The thigh of an exoskeleton's wearer rests in two metal cuffs, 94 mm apart up the leg. Each needs a cushion.
- The cuff is a 3 mm strip, 62 high. It has a 44 mm flat in the middle, bends through 80° on each side at 41 mm inner radius, and ends in straight wings 40 long.
- Two screw heads, 7.6 across and 2.2 high, stand on the flat, 17 either side of the middle.
- A strap leaves from a slot near each wing's end and closes round thighs of 380 to 620 mm.
- The leg may push 300 N rearward into one side of the cuff.
- It is worn for over an hour at a time, over clothing.
- Cushions on neighbouring cuffs must not touch.
- We need 120 a year.

Skin pressure and edges are what hurt over an hour, so the pad should be larger than the metal where it can. I make it 82 mm high, 45 above the cuff's middle and 37 below. With cuffs 94 apart, 12 mm stays free between pads. The cuff reaches 31 below its middle, so the foam goes 6 past its lower edge; a pad that ended at 28 would leave 3 mm of that edge bare against the leg. The screw holes lie at the cuff's middle, not the pad's. Pushed rearward, one curled side offers about 73 × 82 mm, so 300 N gives some 50 kPa.

It is 6 mm foam sheet, cut flat and formed hot to the cuff, so that it keeps the curve without wrinkles and can be glued on. Each side curls 6° further than the metal. The ends therefore leave the wings and line the strap, instead of letting the wing's edge press on the leg. Laid flat it is about 234 mm long, roughly half way round a thigh.

Two 8.5 mm holes clear the screw heads, which lie well below the foam's surface. Its four corners are rounded at 14.

The part in OpenSCAD (millimetres):

```openscad
// Thigh pad.

$fn = 96;

CUFF_T = 3;
CUFF_FLAT = 44;
THIGH_BEND = [41, 80];
CUFF_SCREW = 17;
PAD_T = 6;
// it curls in so many degrees further than its frame, and lines the strap
THIGH_PAD_WING = 38;
THIGH_PAD_CURL = 6;
THIGH_PAD_R = 14;
THIGH_PAD = [-37, 45];  // below and above the cuff's middle; the metal reaches 31 either way
CUFF_HOLES = [-CUFF_SCREW, CUFF_SCREW];
PAD_HOLE_D = 8.5;

TURN = THIGH_BEND[1] + THIGH_PAD_CURL;
BEND_CENTRE = [CUFF_FLAT / 2, CUFF_T + THIGH_BEND[0]];
BEND_STEPS = 48;
eps = 0.01;

function polar(r, angle, centre = [0, 0]) = centre + r * [cos(angle), sin(angle)];

function reversed(points) = [for (i = [len(points) - 1 : -1 : 0]) points[i]];

function mirrored(points) = [for (p = points) [-p[0], p[1]]];

// The end of a wing, on the line that bends with radius r.
function tip(r) = polar(THIGH_PAD_WING, TURN, polar(r, TURN - 90, BEND_CENTRE));

// One face of the pad, from the flat out to the right wing's end.
function face(r) = [
    for (i = [0 : BEND_STEPS]) polar(r, -90 + TURN * i / BEND_STEPS, BEND_CENTRE),
    tip(r)
];

// The section of the pad, seen from above.
module band() {
    outer = face(THIGH_BEND[0]);
    inner = face(THIGH_BEND[0] - PAD_T);
    polygon(concat(outer, reversed(inner), mirrored(inner), reversed(mirrored(outer))));
}

// What a rounded corner leaves of a square one, with the corner at the origin.
module corner_waste(r) {
    rotate([90, 0, 0])
        linear_extrude(PAD_T + 2, center = true)
            difference() {
                translate([-r, -r]) square(r + eps);
                translate([-r, -r]) circle(r);
            }
}

module wing_corners() {
    end = tip(THIGH_BEND[0] - PAD_T / 2);
    for (top = [0, 1])
        translate([end[0], end[1], THIGH_PAD[top]])
            rotate([0, 0, TURN])
                mirror([0, 0, 1 - top])
                    corner_waste(THIGH_PAD_R);
}

module blank() {
    difference() {
        translate([0, 0, THIGH_PAD[0]])
            linear_extrude(THIGH_PAD[1] - THIGH_PAD[0])
                band();
        for (side = [0, 1])
            mirror([side, 0, 0])
                wing_corners();
    }
}

difference() {
    blank();
    for (x = CUFF_HOLES)
        translate([x, 0, 0])
            rotate([-90, 0, 0])
                cylinder(d = PAD_HOLE_D, h = CUFF_T + PAD_T + 0.5);
}
```
